A two-axis gimbal at the thumb's tip of a hand exoskeleton has a cross block in its middle. This part sits on the block and holds the angle sensors of both axes.

Origin at the gimbal's centre; the axes are z and y; mm.

- Cross block: front face at x = 5.5 with an M2 thread at its centre. A raised stop on top ends at z = 8, just behind that face.
- Arms swing past the block, out to 8 from the centre on the y and z sides. They are 6 wide at their axes. Those on the z axis point to −x and swing 50° toward +y and 70° toward −y; those on the y axis point to +x and swing 35° toward +z and 110° toward −z.
- Magnets on the two axes end at z = 10.1 and y = 10.1, in turning heads of 5.6 diameter.
- Two boards, 11 × 10 × 1, face the magnets at z = 11.6 and y = 11.6. Each has notches for 1.6 screws, 5.5 from its centre along x.
- A ribbon reaches the upper board from −y. Rubber cast round it at y = −7, z = 13.5 must keep a pull off the crimps.
- Boards must be replaceable.
- Ten a year; keep it light, since it rides on the fingertip.

The boards stand at right angles and the foot lies in a third plane, all with thin walls. Any way up, a filament print would need supports in the pockets, so I have it sintered in PA12.

The foot is 2 mm thick and takes one M2 screw on the block's face. A single screw lets a part turn, so a 2 mm ledge reaches back over the block's raised stop and rests on it.

Each tray starts 8.4 mm from the centre, 0.4 mm outside the swinging arms. Its floor is 1.8 mm thick, with a 6.6 mm hole that leaves 0.5 mm round the magnet's head. The board lies in a pocket with a 1 mm rim, on two small bosses that take its screws, so it lifts out without tools touching the gimbal. A solid corner joins the trays where neither arm passes.

On the −y side two 1.2 mm posts form a dovetailed opening for the cast rubber, which passes a pull to the holder. The rubber leaves the upper board's plug no room to slide back. To change that board, the rubber is cut from the posts, lifted out with the board through the opening's free top, and cast anew.

The model, in CadQuery:

```python
"""Thumb holder."""

import cadquery as cq

SLIP = 0.15  # a side, in printed sockets
MAGNET_H = 1.5
MAGNET_SEAT = 1
SMALL_PILOT = 1.25
SEAT_SCREW_L = 4
M2_CLEAR = 2.2
ENCODER_W, ENCODER_L, ENCODER_T, ENCODER_EDGE = 11, 10, 1, 0.7
CHIP_ROOM = 1.5  # magnet to board: the chip and its air gap
ENCODER_SCREWS = (-ENCODER_W / 2, ENCODER_W / 2)  # in a half-round notch of each short edge
SOCKET_H = 1.75
PLUG_OUT = 1.2
SOCKET_MOUTH = 4.3
PLUG_WINDOW_W, PLUG_WINDOW_H = 7, 2.2  # lets a plug through a wall
LEAD_LEVEL = ENCODER_T + SOCKET_H / 2  # a lead's middle over the chip's side of its board
WINDOW_SILL, WINDOW_HEAD = LEAD_LEVEL - PLUG_WINDOW_H / 2, LEAD_LEVEL + PLUG_WINDOW_H / 2
BOOT_ROOT = 1.5
BOOT_KEY_W = 8
BOOT_FACE, BOOT_POST = SOCKET_MOUTH + PLUG_OUT + BOOT_ROOT, 1.2  # the window at J5: from the board's middle, and its posts
CUP_H = 1.9
CUP_STEP = 0.3
MAGNET_ROOM_D = 6.6
MAGNET_PROUD = MAGNET_H - MAGNET_SEAT
CROSS = 11
ARM_OUT = 8
PIN_CUP_H = CUP_H - CUP_STEP
GIMBAL_BOARD = ARM_OUT + PIN_CUP_H + MAGNET_PROUD + CHIP_ROOM
HOLDER_IN, HOLDER_WALL, HOLDER_FOOT_T, HOLDER_FOOT_W, HOLDER_LEDGE = 8.4, 1.8, 2, 9, 2
HOLDER_CORNER = (-2, 4)  # beside the corner, the z axis's arm stays below the first x, and the y axis's arm beyond the second
SEAT_RIM, SEAT_STOP_W, SEAT_BOSS_D = 1, 4, 3.6


def both(size):
    return (-size / 2, size / 2)


def block(xs, ys, zs):
    """A box between two values of each coordinate."""
    spans = (xs, ys, zs)
    size = [abs(b - a) for a, b in spans]
    middle = tuple((a + b) / 2 for a, b in spans)
    return cq.Workplane("XY").box(*size).translate(middle)


def at_screws(z, d, length):
    """A cylinder along z at each of the board's screws."""
    return (
        cq.Workplane("XY", origin=(0, 0, z))
        .pushPoints([(x, 0) for x in ENCODER_SCREWS])
        .circle(d / 2)
        .extrude(length)
    )


def boot_key():
    """The dovetail behind a lead's window."""
    return (
        cq.Workplane("XY", origin=(0, BOOT_FACE, GIMBAL_BOARD + LEAD_LEVEL))
        .polyline([
            (-BOOT_KEY_W / 2, -BOOT_ROOT),
            (BOOT_KEY_W / 2, -BOOT_ROOT),
            (PLUG_WINDOW_W / 2, 0),
            (-PLUG_WINDOW_W / 2, 0),
        ])
        .close()
        .extrude(PLUG_WINDOW_H / 2, both=True)
    )


def board_seat():
    """A tray across z with a pocket for an encoder board: a rail and a screw boss on each side, a stop at each end."""
    top, floor = GIMBAL_BOARD + ENCODER_T, HOLDER_IN + HOLDER_WALL
    wide, long = ENCODER_W + 2 * SLIP, ENCODER_L + 2 * SLIP
    seat = (
        block(both(wide + 2 * SEAT_RIM), both(ENCODER_L), (HOLDER_IN, top))
        .union(block(both(SEAT_STOP_W), both(long + 2 * SEAT_RIM), (HOLDER_IN, top)))
        .cut(block(both(ENCODER_W - 2 * ENCODER_EDGE), both(ENCODER_L - 3 * ENCODER_EDGE), (floor, GIMBAL_BOARD)))
        .union(at_screws(HOLDER_IN, SEAT_BOSS_D, GIMBAL_BOARD - HOLDER_IN))
        .cut(block(both(wide), both(long), (GIMBAL_BOARD, top)))
        .cut(cq.Workplane("XY", origin=(0, 0, HOLDER_IN)).circle(MAGNET_ROOM_D / 2).extrude(HOLDER_WALL))
    )
    for x in ENCODER_SCREWS:
        seat = seat.cut(block((x, 1.5 * x), both(SEAT_BOSS_D), (GIMBAL_BOARD, top)))
    return seat


def to_carrier(shape):
    """From J6's seat, across z, to J5's, across y."""
    return shape.rotate((0, 0, 0), (1, 0, 0), 90)


def make_index_holder():
    """The index finger's holder, with y reversed; it is mirrored below for the thumb. Carries the boards of J5, the z axis, and J6, the y axis, and between two posts the boot, which is the rubber cast round J5's incoming lead. Its ledge lies on the cross block's upper stop and keeps it from turning."""
    half, roof, edge = CROSS / 2, HOLDER_IN + HOLDER_WALL, ENCODER_W / 2 + SLIP + SEAT_RIM
    seat = board_seat()
    porch = (ENCODER_L / 2 + SLIP, BOOT_FACE)
    window = (GIMBAL_BOARD + WINDOW_SILL, GIMBAL_BOARD + WINDOW_HEAD)
    pilots = at_screws(GIMBAL_BOARD, SMALL_PILOT, -(SEAT_SCREW_L - ENCODER_T + 0.6))
    return (
        block((half, half + HOLDER_FOOT_T), both(HOLDER_FOOT_W), (-3, roof))
        .edges(">X and >Z")
        .chamfer(1)
        .union(block((half - HOLDER_LEDGE, half), both(HOLDER_FOOT_W), (ARM_OUT, roof)))
        .union(seat)
        .union(to_carrier(seat))
        .union(block((-edge, HOLDER_CORNER[1]), (-GIMBAL_BOARD, -ENCODER_L / 2), (HOLDER_IN, GIMBAL_BOARD)))
        .union(block((HOLDER_CORNER[0], edge), (-GIMBAL_BOARD, -HOLDER_IN), (ENCODER_L / 2, GIMBAL_BOARD)))
        .union(block(both(BOOT_KEY_W + 2 * BOOT_POST), porch, (roof, GIMBAL_BOARD + WINDOW_HEAD)))
        .cut(block(both(PLUG_WINDOW_W), porch, window))
        .cut(block(both(BOOT_KEY_W), (porch[0], BOOT_FACE - BOOT_ROOT), window))
        .cut(boot_key())
        .cut(cq.Workplane("YZ", origin=(half, 0, 0)).circle(M2_CLEAR / 2).extrude(HOLDER_FOOT_T))
        .cut(pilots)
        .cut(to_carrier(pilots))
    )


result = make_index_holder().mirror("XZ")
```
